The open shell of a 29 kg indoor robot, one a year, under 1.5 kg, has its datum on the ground midway between the axles: x left, y aft, z up (mm). Its walls take four bearing housings (36 mm pilots at y±140/z96, M4 at ±19/±24 round each), inner rails and motors (M4 at 80/153, 126/189, 56/208, 2/208, −60/208; M6 idler, 8 travel, at 16/148; forward on the right, aft on the left), 38 mm sonars (y−144/z223), end bands (M3, y−114 and 158, z208/236) and, left, a 12 socket (y128/z222). Floor, top and ends take the deck (M4, x±123, y−146/−104/146, z250), nose (M3, x±68, z76/135, y−209; tabs y−157/z165; port 48x20 at x−32/z87), circuit boards (M3, x±75, y−95/−9; x±55, y−190/−130), battery tray (M4, x±60, y55/145), cable bushing (12, y−112) and door (pivot x104/y185, face y192, latch cam at x−118).

Nearly everything bolts to two walls, a floor and a top edge, so I fold them from one blank and no joint can shift the axle holes against the deck. Sheet of 1.6 mm in 5052 comes to about 1.1 kg; steel would be near 3.2 kg and miss the limit. The rails inside the walls take the concentrated loads, so the sheet can stay thin.

The shell is 270 mm wide, with its floor 62 mm above the ground. Lips 20 mm wide turn inward at the top and carry clinch nuts for the deck. The floor runs on under nose and door. At the front it turns up into a bulkhead 154 mm wide, which holds the nose's nuts. At the rear each wall ends in a narrow wing, folded inward beside the door; the latch cam hooks behind the right one.

Laser cutting puts all holes into the flat blank. Lips, wings and bulkhead are bent first and the walls last, while the brake can still reach. Most of the outline's edges are broken by 0.3 mm, and red powder follows.

The part in FreeCAD (millimetres):

```python
"""Hull."""

import math
import FreeCAD as App
import Part
from FreeCAD import Vector

CLEAR = {2: 2.4, 3: 3.4, 4: 4.5, 5: 5.5, 6: 6.6}
CLINCH = {3: (4.2, 6.3, 1.5), 4: (5.4, 7.9, 2), 5: (6.4, 8.7, 2)}  # hole, body, height
SHEET = 1.6
BEND_R = 1.6
BEND = SHEET + BEND_R
EDGE_BREAK = 0.3  # on the cut edges of hull, nose, bands, door and deck, before they are coated
HULL_HALF = 135
WALL_IN = HULL_HALF - SHEET
HULL_END = 174
FLOOR_Z = 62
DECK_Z = 250
HULL_LIP = 20
LIP_END = 156
CORNER_Y = 172  # where nose and bands leave the side walls
FACET_ANGLE = 35
FACET_SLOPE = math.tan(math.radians(FACET_ANGLE))
NOSE_HALF = 81
NOSE_Y = CORNER_Y + (WALL_IN - NOSE_HALF) * FACET_SLOPE
NOSE_TAB_SCREW = (157, 165)
NOSE_SCREWS = [(x, z) for x in (-68, 68) for z in (76, 135)]
BULKHEAD = (154, 146)  # width, top
PORT = (48, 20)
PORT_AT = (-32, 87)
CHARGE_AT = (128, 222)  # 5.5 x 2.5 barrel socket in the left wall, centre plus
WING_X = 114
WING_Y = HULL_END + 2
FLOOR_GROMMET, FLOOR_HOLE = (0, -112), 12
CHARGE_NECK = 12  # major diameter of the neck's thread
CHARGE_FLATS = 11  # across the neck's two flats
BAND_Z = 197
SONAR_Z = 223
SONAR_BODY = 38
SIDE_SONAR_Y = -144
BAND_SCREW_Y = (-114, 158)  # front band, rear band
BAND_SCREW_Z = (208, 236)
DOOR_Y = 192.4
DOOR_PIVOT, PIVOT_HOLE = (104, 185), 5.2
TRAY_STUDS = [(x, y) for x in (-60, 60) for y in (55, 145)]
DECK_SCREWS = [(x, y) for x in (-123, 123) for y in (-146, -104, 146)]
WHEELBASE = 280
TYRE_D = 192
AXLE_Z = TYRE_D / 2
AXLES = [(s * WHEELBASE / 2, AXLE_Z) for s in (1, -1)]
HOUSING_PILOT = 36
HOUSING_SCREWS = [(u, v) for u in (-19, 19) for v in (-24, 24)]
RAIL_SCREW = (80, 153)
BELT_PITCH = 5
BELT_TEETH = 180
BELT_BACK = 1.17
AXLE_TEETH, MOTOR_TEETH = 30, 20
MOTORS = [(87, 200), (-29, 200)]
POSTS = [(126, 189), (56, 208), (2, 208), (-60, 208)]
IDLER_U, IDLER_D, IDLER_SLOT = 16, 28, 8  # over six teeth mesh on each motor pulley
POWER_BOARD = ((160, 96), (150, 86), (0, -52))
CONTROL_BOARD = ((120, 70), (110, 60), (0, -160))
UP = Vector(0, 0, 1)
LEFT = Vector(1, 0, 0)
ASTERN = Vector(0, 1, 0)
XZ = App.Rotation(Vector(1, 0, 0), 90)
YZ = App.Rotation(Vector(1, 1, 1), 120)


def board_holes(board):
    return [(sx * board[1][0] / 2, sy * board[1][1] / 2) for sx in (-1, 1) for sy in (-1, 1)]


def board_posts(board):
    return [(board[2][0] + x, board[2][1] + y) for x, y in board_holes(board)]


def bent(points, place):
    """The section of a bent sheet: one face follows the points and the metal lies to their left."""
    points = [Vector(x, y, 0) for x, y in points]
    left = [Vector(a.y - b.y, b.x - a.x, 0).normalize() for a, b in zip(points, points[1:])]
    sides = []
    for depth in (0, SHEET):
        side = []
        here = points[0] + left[0] * depth
        for corner, a, b in zip(points[1:], left, left[1:]):
            reach = BEND if a.cross(b).z > 0 else -BEND_R
            centre = corner + (a + b) * (reach / (1 + a.dot(b)))
            arc = [centre + way * (depth - reach) for way in (a, (a + b).normalize(), b)]
            side.append(Part.LineSegment(here, arc[0]).toShape())
            side.append(Part.Arc(*arc).toShape())
            here = arc[2]
        side.append(Part.LineSegment(here, points[-1] + left[-1] * depth).toShape())
        sides.append(side)
    start, end = [Part.LineSegment(points[k], points[k] + left[k] * SHEET).toShape() for k in (0, -1)]
    section = Part.Face(Part.Wire(sides[0] + [end] + sides[1][::-1] + [start]))
    section.Placement = place
    return section


def outline_edges(panel):
    """The cut edges round a bent panel, on both of its faces."""
    cut, skin = [], []
    for face in panel.Faces:
        is_cut = any(abs(edge.Length - SHEET) < 1e-3 for edge in face.Edges)
        (cut if is_cut else skin).append(face)
    rims = [edge for face in cut for edge in face.Edges]
    return [edge for face in skin for edge in face.OuterWire.Edges if any(edge.isSame(rim) for rim in rims)]


def drill(d, points, axis, depth=SHEET + 0.1):
    """Drills that reach to the given depth on both sides of their points."""
    return [Part.makeCylinder(d / 2, 2 * depth, p - axis * depth, axis) for p in points]


def on_sides(points):
    return [Vector(s * HULL_HALF, s * u, v) for s in (-1, 1) for u, v in points]


def on_walls(points):
    return [Vector(s * HULL_HALF, y, z) for s in (-1, 1) for y, z in points]


def on_floor(points):
    return [Vector(x, y, FLOOR_Z) for x, y in points]


def belt_runs(idler_v):
    """The belt's wheels in order (centre, pitch radius; negative where its back bears) and the heading of each run."""
    big, small = (n * BELT_PITCH / (2 * math.pi) for n in (AXLE_TEETH, MOTOR_TEETH))
    wheels = [(AXLES[0], big), (MOTORS[0], small), ((IDLER_U, idler_v), -IDLER_D / 2 - BELT_BACK), (MOTORS[1], small), (AXLES[1], big)]
    runs = []
    for (a, ra), (b, rb) in zip(wheels, wheels[1:] + wheels[:1]):
        span = math.dist(a, b)
        runs.append((math.atan2(b[1] - a[1], b[0] - a[0]) - math.asin((rb - ra) / span), math.sqrt(span**2 - (rb - ra) ** 2)))
    wraps = [(math.copysign(1, r) * (runs[k][0] - runs[k - 1][0])) % math.tau * abs(r) for k, (_, r) in enumerate(wheels)]
    return wheels, runs, wraps


def idler_height():
    """Where the idler stands in its slot when the belt is tight."""
    low, high = 135, 175
    for _ in range(40):
        middle = (low + high) / 2
        _, runs, wraps = belt_runs(middle)
        low, high = (middle, high) if sum(wraps) + sum(run for _, run in runs) > BELT_TEETH * BELT_PITCH else (low, middle)
    return middle


IDLER = (IDLER_U, idler_height())
IDLER_SLOT_AT = (IDLER_U, round(IDLER[1]))


def housing_screws():
    return [(u + du, v + dv) for u, v in AXLES for du, dv in HOUSING_SCREWS]


def rail_screws():
    return housing_screws() + [RAIL_SCREW]


def idler_slot(p, depth=SHEET + 0.1):
    """An upright slot through a side wall."""
    r, h = CLEAR[6] / 2, IDLER_SLOT / 2
    a, b, c, d, e, f = [
        p + Vector(-depth, y, z)
        for y, z in ((-r, -h), (-r, h), (0, h + r), (r, h), (r, -h), (0, -h - r))
    ]
    wire = Part.Wire([
        Part.LineSegment(a, b).toShape(),
        Part.Arc(b, c, d).toShape(),
        Part.LineSegment(d, e).toShape(),
        Part.Arc(e, f, a).toShape(),
    ])
    return Part.Face(wire).extrude(LEFT * (2 * depth))


wall_top = DECK_Z - BEND
wing_end = WING_Y + (HULL_HALF - WING_X) * FACET_SLOPE
flat = HULL_HALF - BEND
front = NOSE_Y - SHEET - BEND

lips = [(HULL_LIP - HULL_HALF, DECK_Z), (-HULL_HALF, DECK_Z), (-HULL_HALF, FLOOR_Z), (HULL_HALF, FLOOR_Z), (HULL_HALF, DECK_Z), (HULL_HALF - HULL_LIP, DECK_Z)]
hull = bent(lips, App.Placement(Vector(0, HULL_END, 0), XZ)).extrude(ASTERN * (-2 * HULL_END))
hull = hull.cut([
    Part.makeBox(2 * HULL_HALF, 20, 10, Vector(-HULL_HALF, y, wall_top - 1))
    for y in (-LIP_END - 20, LIP_END)
])

# the floor runs on under nose and door
nose = [(WALL_IN - (y - CORNER_Y) / FACET_SLOPE, -y) for y in (HULL_END, front)]
tail = [(flat, HULL_END), (flat, WING_Y + BEND * FACET_SLOPE), (HULL_HALF - (DOOR_Y - WING_Y) / FACET_SLOPE, DOOR_Y)]
sheets = []
for half in (nose, tail):
    corners = on_floor(half + [(-x, y) for x, y in half[::-1]])
    sheets.append(Part.Face(Part.makePolygon(corners + corners[:1])).extrude(UP * SHEET))

bulkhead = [(SHEET - NOSE_Y, BULKHEAD[1]), (SHEET - NOSE_Y, FLOOR_Z), (5 - front, FLOOR_Z)]
sheets.append(bent(bulkhead, App.Placement(Vector(-BULKHEAD[0] / 2, 0, 0), YZ)).extrude(LEFT * BULKHEAD[0]))

wing = bent(
    [(HULL_HALF, HULL_END - 5), (HULL_HALF, WING_Y), (WING_X, wing_end)],
    App.Placement(Vector(0, 0, FLOOR_Z + BEND + 1), App.Rotation()),
).extrude(UP * (BAND_Z - 0.3 - FLOOR_Z - BEND - 1))
sheets += [wing, wing.mirror(Vector(0, 0, 0), LEFT)]
hull = hull.multiFuse(sheets).removeSplitter()

holes = drill(HOUSING_PILOT + 0.3, on_sides(AXLES), LEFT)
holes += drill(CLEAR[4], on_sides(rail_screws() + POSTS), LEFT)
holes += [idler_slot(p) for p in on_sides([IDLER_SLOT_AT])]
holes += drill(SONAR_BODY + 0.3, on_walls([(SIDE_SONAR_Y, SONAR_Z)]), LEFT)
holes += drill(CLEAR[3], on_walls([(y, z) for y in BAND_SCREW_Y for z in BAND_SCREW_Z] + [(-NOSE_TAB_SCREW[0], NOSE_TAB_SCREW[1])]), LEFT)
holes += drill(CLINCH[4][0], [Vector(x, y, DECK_Z) for x, y in DECK_SCREWS], UP)
holes += drill(CLINCH[3][0], [Vector(x, SHEET - NOSE_Y, z) for x, z in NOSE_SCREWS], ASTERN)
holes += drill(CLINCH[3][0], on_floor(board_posts(POWER_BOARD) + board_posts(CONTROL_BOARD)), UP)
holes += drill(CLEAR[4], on_floor(TRAY_STUDS), UP)
holes += drill(PIVOT_HOLE, on_floor([DOOR_PIVOT]), UP)
holes += drill(FLOOR_HOLE, on_floor([FLOOR_GROMMET]), UP)

# double-D hole for the charge socket
neck = drill(CHARGE_NECK + 0.2, [Vector(HULL_HALF, *CHARGE_AT)], LEFT)[0]
flats = Part.makeBox(
    10, 2 * CHARGE_NECK, CHARGE_FLATS + 0.2,
    Vector(HULL_HALF - 5, CHARGE_AT[0] - CHARGE_NECK, CHARGE_AT[1] - CHARGE_FLATS / 2 - 0.1),
)
holes.append(neck.common(flats))

port = Part.makeBox(
    PORT[0], SHEET + 2, PORT[1],
    Vector(PORT_AT[0] - PORT[0] / 2, SHEET - NOSE_Y - 1, PORT_AT[1] - PORT[1] / 2),
)
holes.append(port.makeFillet(3, [edge for edge in port.Edges if edge.BoundBox.YLength > 1]))
hull = hull.cut(holes)

# the bulkhead lies behind the nose, and the floor's short edges under the wings
hull = hull.makeChamfer(EDGE_BREAK, [
    edge for edge in outline_edges(hull)
    if edge.CenterOfMass.y > -front - 0.1 and abs(abs(edge.CenterOfMass.x) - flat) > 0.1
])

result = hull
Part.show(result)
```
